Design the part that holds a gearmotor and its mitre pinion in line inside a closed drive housing.

Heights are from the side plate it stands on, lengths from the cross shaft that the pinion drives. The common axis is 18 mm high. The gearhead's face is at 33.45 mm; it has a 20 mm pilot 2.5 mm long and four M3 threads on a 26 mm circle. Behind it, gearhead and motor are 32 mm across and 89 mm long. The pinion's 20 mm hub carries a 6804 bearing (32 mm outside, 7 mm wide), whose face toward the teeth is at 14 mm.

In a stall the motor gives 7.34 N m, and the teeth push the pinion 707 N sideways and 182 N back toward the motor. The room is 35.7 mm high and 42.4 mm wide, but two screw bosses narrow it to 35.6 mm at 31 mm. We need 200 a year.

Gearhead and pinion must share one axis, so a single block of 6061-T6 holds both, and their bores are milled in line while it is still solid.

One wall, 4.5 mm thick, takes the gearhead's pilot and four M3 screws. At stall each screw sees 7.34 / 0.013 / 4 = 141 N. A second wall, 8.45 mm thick, holds the bearing against a lip, which takes the thrust. The walls stand 6.5 mm apart to leave room for the screw heads, and four 5.8 mm passages through the second wall let the screws and key in.

Behind the first wall a cradle 8 mm high runs under the gearhead and gives the foot its length. Two tapped holes there and two through holes between the walls fix it down, and two 3 mm dowel holes take the side force. The block is 39.4 mm wide and 35.4 mm high, notched to 34.4 mm where it passes the bosses.

The model, in FreeCAD:

```python
"""Motor mount. Cradle, a wall for the gearhead, and one for the pinion's bearing, bored in line; z = 0 lies on the side plate, and x runs toward the cross shaft, whose axis is at x = 84.45."""

import math
import FreeCAD as App
import Part
from FreeCAD import Vector

LENGTH = 384.2
END_D = 95.3
CENTRES = LENGTH - END_D
DRIVE_X = CENTRES / 2
FRAME_W = 47.6
PLATE_T = 9.5
OUTER_Y = FRAME_W / 2
INNER_Y = OUTER_Y - PLATE_T
LEAD_IN = 0.3
THREADS = {2.5: (0.45, 2.05, 2.7), 3: (0.5, 2.5, 3.4), 4: (0.7, 3.3, 4.5), 5: (0.8, 4.2, 5.3), 12: (1, 11, 12.5)}
RUN_OUT = 2  # pitches of tap drill below a thread
SCREW_PITCH = 50
SCREW_X = [-46.5 + k * SCREW_PITCH for k in range(3)]
DOWEL_D = 3
DOWEL_FIT = 0.02  # under size where it is pressed, over size where it slides
B6801 = (12, 21, 5, 14.9)
B6804 = (20, 32, 7, 23.8)
RING_FIT = 0.01  # a seat is under size where its outer ring is pressed in, over size where it floats
PLATE_SEAT = B6801[2]  # depth of both seats in the side plate
PLATE_SEAT_Y = -INNER_Y - PLATE_SEAT
MODULE = 1
GEAR_TEETH = 30
MIDDLE_X = DRIVE_X - MODULE * GEAR_TEETH
CROSS_X = MIDDLE_X - MODULE * GEAR_TEETH
MITRE_DISTANCE = 23  # apex to back
MITRE_HUB = (B6804[0], 9)  # diameter and length
MOTOR_D = 32
PILOT = (20, 2.5)
PILOT_PLAY = 0.02
MOTOR_PCD = 26
MOTOR_SCREWS = [(i * MOTOR_PCD / math.sqrt(8), j * MOTOR_PCD / math.sqrt(8)) for i in (1, -1) for j in (1, -1)]
MOTOR_Y = PLATE_SEAT_Y + MITRE_DISTANCE
MOTOR_H = MOTOR_Y + INNER_Y  # of its axis over the side plate
MOTOR_X = 51
MOUNT_X = (24, CROSS_X - MITRE_DISTANCE + MITRE_HUB[1])
MOUNT_W = 39.4
MOUNT_WALL = 4.5
MOUNT_WAIST = 34.4  # passes between the housing's bosses
MOUNT_NOTCH_R = 8
MOUNT_H = 35.4
MOUNT_GAP = 6.5  # between the motor's wall and the pinion's
PINION_LIP_D = 29
HEAD_WAY_D = 5.8  # the motor's screws go in through the pinion's seat
CRADLE_H = 8
CRADLE_TAP_DEPTH = 5.3  # blind, so that no water comes along the thread
CRADLE_D = MOTOR_D + 0.6
SHELF_H = 4
SHELF_SCREWS = [(MOTOR_X + MOUNT_WALL + MOUNT_GAP / 2, side * 15) for side in (1, -1)]
MOUNT_DOWELS = [(38, side * 16) for side in (1, -1)]
CRADLE_SCREWS = [(SCREW_X[-1] - SCREW_PITCH / 2, side * 16.2) for side in (1, -1)]  # the two countersunk heads in the side plate
UP = Vector(0, 0, 1)
FORWARD = Vector(1, 0, 0)
BACK = Vector(-1, 0, 0)


def tapped_hole(size, depth, start, direction):
    pitch, core, _ = THREADS[size]
    return [
        Part.makeCylinder(size / 2, depth, start, direction),
        Part.makeCone(size / 2 + 0.1, size / 2, 0.1, start, direction),
        Part.makeCylinder(core / 2, depth + RUN_OUT * pitch, start, direction),
    ]


def seat(d, depth, start, direction, lead_in=LEAD_IN):
    return [
        Part.makeCylinder(d / 2, depth, start, direction),
        Part.makeCone(d / 2 + lead_in, d / 2, lead_in, start, direction),
    ]


def mount_block():
    block = Part.makeBox(MOUNT_X[1] - MOUNT_X[0], MOUNT_W, MOUNT_H, Vector(MOUNT_X[0], -MOUNT_W / 2, 0))
    corners = [e for e in block.Edges if abs(e.CenterOfMass.z - MOUNT_H / 2) < 0.01]
    block = block.makeFillet(2, corners)
    for side in (1, -1):
        centre = Vector(SCREW_X[-1], side * (MOUNT_WAIST / 2 + MOUNT_NOTCH_R), -1)
        block = block.cut(Part.makeCylinder(MOUNT_NOTCH_R, MOUNT_H + 2, centre))
    return block


mount = mount_block()
cuts = [
    Part.makeBox(MOUNT_W, MOUNT_W, MOUNT_H, Vector(MOTOR_X - MOUNT_W, -MOUNT_W / 2, CRADLE_H)),
    Part.makeBox(MOUNT_GAP, MOUNT_W, MOUNT_H, Vector(MOTOR_X + MOUNT_WALL, -MOUNT_W / 2, SHELF_H)),
]

pinion_face = Vector(MOUNT_X[1], 0, MOTOR_H)
pinion_depth = MOUNT_X[1] - MOTOR_X - MOUNT_WALL
cuts += seat(B6804[1] - RING_FIT, B6804[2], pinion_face, BACK)
cuts.append(Part.makeCylinder(PINION_LIP_D / 2, pinion_depth, pinion_face, BACK))
for y, z in MOTOR_SCREWS:
    cuts.append(Part.makeCylinder(HEAD_WAY_D / 2, pinion_depth, pinion_face + Vector(0, y, z), BACK))

motor_face = Vector(MOTOR_X, 0, MOTOR_H)
cuts.append(Part.makeCylinder(CRADLE_D / 2, MOUNT_W, motor_face, BACK))
cuts += seat(PILOT[0] + PILOT_PLAY, MOUNT_WALL, motor_face, FORWARD)
for y, z in MOTOR_SCREWS:
    cuts.append(Part.makeCylinder(THREADS[3][2] / 2, MOUNT_WALL, motor_face + Vector(0, y, z), FORWARD))

for x, y in CRADLE_SCREWS:
    cuts += tapped_hole(3, CRADLE_TAP_DEPTH, Vector(x, y, 0), UP)
for x, y in MOUNT_DOWELS:
    cuts += seat(DOWEL_D + DOWEL_FIT, CRADLE_H, Vector(x, y, 0), UP)
for x, y in SHELF_SCREWS:
    cuts.append(Part.makeCylinder(THREADS[3][2] / 2, SHELF_H, Vector(x, y, 0), UP))

for tool in cuts:
    mount = mount.cut(tool)

result = mount.removeSplitter()
Part.show(result)
```
